A rod actuator with a 57 mm square body needs a housing for its shaft encoder and the seat of its feedback connector. Make 1,000 a year. Distances run rearward from the front joint.

- Front neighbour: 51 mm bore. Its brake, 42 mm across, reaches 8 mm past the joint with its screw heads, and the hub's ring 9 mm.
- Encoder: 36 mm across, 34 mm long, starting at 14 mm; two M2.5 screws 42 mm apart, side by side. A 10 mm shaft turns through its mount.
- Rear neighbour: joint at 49.5 mm, spigot 50.88 × 5.5 mm; it must come off again for service.
- Connector block: 38 mm wide, 40.5 mm long, on a 1 mm gasket seated 38.8 mm above the axis, and centred at 22.7 mm. Four M3 screws, 25.4 mm across by 26.8 mm along, enter 6.3 mm. A 17 mm insulating tube passes inward.
- Four 5 mm tie rods on a 45.8 mm square; a 3 × 10 mm earthing pin across each joint, 16.3 mm sideways and 24.3 mm below the axis.
- Water jets; 5.5 kN axial load.

Two rooms are needed, one for the brake's tail and one for the encoder, so a 4 mm web divides the housing. It starts 10 mm in, just past the hub's ring, and its rear face at 14 mm carries the encoder's two screws. A 16 mm hole passes the shaft with 3 mm all round.

The housing is milled from 6061, and its spigot is turned. The rear room is bored 51 mm, which takes the next spigot and leaves 7.5 mm round the encoder for wires.

A pad 42.6 mm wide and 10.3 mm high runs along the top. Without it the wall over the bore would be only 6.4 mm at the rear M3 screws, and their threads are 7.5 mm deep before the drill's point. With it there is room to keep the holes blind and dry.

An O-ring joint sticks after service, so two small notches in one rear edge let a blade part it.

The model, in build123d:

```python
"""Encoder housing."""

from math import cos, radians, sin, sqrt
from build123d import *

FRAME = 57
PLATE_T = 11
CASE_L = 128
CAP_L = 46.5
HOUSING_L = 49.5
Y_CAP = PLATE_T + CASE_L
Y_HOUSING = Y_CAP + CAP_L
BODY_R = 4
EDGE = 0.3
TIE_PITCH = 45.8
TIE_HOLE = 5.5
TIES = [(i * TIE_PITCH / 2, j * TIE_PITCH / 2) for i, j in ((1, 1), (-1, 1), (-1, -1), (1, -1))]
BORE = 51
SPIGOT_L = 5.5
SPIGOT_PLAY = 0.04
RECESS = 46
GLAND_W = 2
GLAND_DEEP = 1.2
GLAND_AT = 1.5
DOWEL = (16.3, -24.3)
DOWEL_D = 3
DOWEL_DEEP = 5.5
WEB_FROM = 10
WEB_TO = 14
WEB_HOLE = 16
TETHER_R = 21
SIDE_D = 6.35
PAD_W, PAD_H, PAD_R = 42.6, 10.3, 3
NOTCH_PITCH, NOTCH_W, NOTCH_DEEP, NOTCH_L = 31.8, 1.5, 1.2, 2
SIGNAL_RISER = dict(size=(38, 40.5), h=12.7, screws=(25.4, 26.8), d=3, sink=(6, 4), turn=14, y=208.2, bore=12.7)
RISER_BORE = 17


def polar(r, angle):
    return r * cos(radians(angle)), r * sin(radians(angle))


TETHER_FEET = [(-TETHER_R, 0), (TETHER_R, 0)]


def spigot(play=SPIGOT_PLAY):
    """A housing's spigot, ahead of z = 0."""
    return [(BORE - play, -SPIGOT_L, 0.5), (BORE - play, 0)]


SPIGOT_GLAND = (BORE - 2 * GLAND_DEEP, -GLAND_AT - GLAND_W, GLAND_W)  # grooves are (diameter, z, width)
HOUSING_FRONT = [(RECESS, -SPIGOT_L, EDGE), (RECESS, WEB_FROM), (WEB_HOLE, WEB_FROM)]
HOUSING_REAR = [(WEB_HOLE, WEB_TO), (BORE, WEB_TO), (BORE, HOUSING_L, 0.8)]


def chamfered(rows, inside=False):
    """The rows as (diameter, z) points, with each chamfer drawn; a chamfer at an end runs to the end face."""
    points, face = [], 1 if inside else -1
    for k, (d, z, *cut) in enumerate(rows):
        if not cut:
            points.append((d, z))
            continue
        for near in (k - 1, k + 1):
            to_d, to_z = rows[near][:2] if 0 <= near < len(rows) else (d + face, z)
            run = sqrt(((to_d - d) / 2) ** 2 + (to_z - z) ** 2)
            points.append((d + (to_d - d) * cut[0] / run, z + (to_z - z) * cut[0] / run))
    return points


def half_section(outside, inside=None):
    """Half a turned section, solid to the axis unless it has an inside."""
    outer = chamfered(outside)
    inner = chamfered(inside, True) if inside else [(0, outer[0][1]), (0, outer[-1][1])]
    with BuildSketch(Plane.XZ) as sketch:
        Polygon(*[(d / 2, z) for d, z in inner + outer[::-1]], align=None)
    return sketch.sketch


def hollow(rows):
    """Half the section of the room that a bore takes."""
    return half_section(chamfered(rows, True))


def groove(d, z, width, deep=2):
    return half_section([(d + 2 * deep, z), (d + 2 * deep, z + width)], [(d, z), (d, z + width)])


def circles(d, centres, plane=Plane.XY):
    with BuildSketch(plane) as sketch:
        with Locations(*centres):
            Circle(d / 2)
    return sketch.sketch


def grid(width, length, turn=0):
    """The four corners of a hole pattern."""
    c, s = polar(1, turn)
    return [(x * c - y * s, x * s + y * c) for x, y in ((i * width / 2, j * length / 2) for i, j in ((1, 1), (-1, 1), (-1, -1), (1, -1)))]


def rounded(corners):
    """A closed outline from (x, y, corner radius)."""
    with BuildSketch() as sketch:
        with BuildLine():
            FilletPolyline(*[c[:2] for c in corners], radius=[c[2] for c in corners], close=True)
        make_face()
    return sketch.sketch


def housing_corners():
    f, w = FRAME / 2, PAD_W / 2
    side = [(f, -f, BODY_R), (f, f, BODY_R), (w, f, PAD_R), (w, f + PAD_H, 0)]
    return side + [(-x, y, r) for x, y, r in side[::-1]]


def top_plane(height, z):
    """Looks down on a flat at that height above the axis; its y runs along the axis."""
    return Plane((0, height, z), x_dir=(-1, 0, 0), z_dir=(0, 1, 0))


def dowel_hole(z, way):
    """For the spring pin, in a joint face at z, drilled rearward (1) or forward (-1)."""
    with BuildPart() as hole:
        revolve(half_section([(DOWEL_D, z), (DOWEL_D, z + way * DOWEL_DEEP), (0.01, z + way * (DOWEL_DEEP + 0.3 * DOWEL_D))]), Axis.Z)
    return Pos(*DOWEL) * hole.part


SIGNAL_TAP = 7.5
THREAD_PITCH = {2.5: 0.45, 3: 0.5, 5: 0.8, SIDE_D: 1.27}


def tapped(d, deep):
    """A blind tapped hole below z = 0: the thread, then the rest of the tap drill's hole."""
    core, floor = round(d - THREAD_PITCH[d], 1 if d > 3 else 2), -deep - 1.8 * THREAD_PITCH[d]
    with BuildPart() as hole:
        revolve(half_section([(0.01, floor - 0.3 * core), (core, floor), (core, -deep), (d, -deep), (d, 0)]), Axis.Z)
    return hole.part


with BuildPart() as part:
    extrude(rounded(housing_corners()), HOUSING_L)
    revolve(half_section(spigot()), Axis.Z)
    revolve(groove(*SPIGOT_GLAND), Axis.Z, mode=Mode.SUBTRACT)
    revolve(hollow(HOUSING_FRONT + HOUSING_REAR), Axis.Z, mode=Mode.SUBTRACT)
    extrude(circles(TIE_HOLE, TIES), HOUSING_L, mode=Mode.SUBTRACT)
    add([dowel_hole(0, 1), dowel_hole(HOUSING_L, -1)], mode=Mode.SUBTRACT)
    extrude(circles(2.5, TETHER_FEET), WEB_TO, mode=Mode.SUBTRACT)
    top = top_plane(FRAME / 2 + PAD_H, SIGNAL_RISER["y"] - Y_HOUSING)
    extrude(circles(RISER_BORE, [(0, 0)], top), -FRAME / 2, mode=Mode.SUBTRACT)
    with Locations(top), Locations(*grid(*SIGNAL_RISER["screws"])):
        add(tapped(SIGNAL_RISER["d"], SIGNAL_TAP), mode=Mode.SUBTRACT)
    with BuildSketch(Plane.XY.offset(HOUSING_L)):  # pry notches at the joint
        with Locations((-FRAME / 2, -NOTCH_PITCH / 2), (-FRAME / 2, NOTCH_PITCH / 2)):
            SlotCenterToCenter(2 * NOTCH_L - NOTCH_W, NOTCH_W)
    extrude(amount=-NOTCH_DEEP, mode=Mode.SUBTRACT)

result = part.part
```
